The end walls of a transformer tank carry thin hollow cooling fins. Their lower outer corners are the first thing to be hit when the tank is set down or pushed against something.

Needed is a piece that ties the fins' lower tips together and shields the row at both sides.

- Datum: the wall's outer face and its vertical centreline.
- Nine fins, 8 mm thick, at 40 mm pitch about the centreline; tips 103.5 mm out from the face.
- The wall is flat for 179 mm to each side of the centreline, then curves away.
- It is welded to the tips and to the wall, which is 1.5 mm sheet.
- Air must still rise freely between the fins.
- Outdoors, painted with the tank. Two per tank, 1,000 a year.

A plate across the fins' feet would shield them but choke the rising air. A round bar ties the tips and covers only 8 mm of their height, so I bend one from 8 mm S235 bar.

The long run lies with its axis 107.5 mm from the wall, which puts its surface on the fin tips. Both ends turn in to the wall and form a U, 348 mm between the legs' axes. The outermost fins reach 164 mm from the centreline and the legs' inner sides are at 170, so 6 mm stays free. The legs' outer sides are at 178 mm, still on the flat part of the wall, where they are easy to weld.

The bends have a radius of 12 mm on the axis, which leaves 8 mm inside, one bar diameter. That bends cold without trouble. There are no holes or pockets to trap water under the paint.

CAD program (build123d, mm):

```python
"""Fin guard. Ties the end fins' lower tips, and turns in to the wall at both sides."""

from build123d import *

WALL_T = 1.5
END_DEPTH = 105
FIN_ROD_D = 8
GUARD_REACH, GUARD_W, GUARD_R = END_DEPTH - WALL_T + FIN_ROD_D / 2, 348, 12

with BuildPart() as part:
    with BuildLine():
        FilletPolyline((0, -GUARD_W / 2), (GUARD_REACH, -GUARD_W / 2), (GUARD_REACH, GUARD_W / 2), (0, GUARD_W / 2), radius=GUARD_R)
    with BuildSketch(Plane.YZ), Locations((-GUARD_W / 2, 0)):
        Circle(FIN_ROD_D / 2)
    sweep()

result = part.part
```
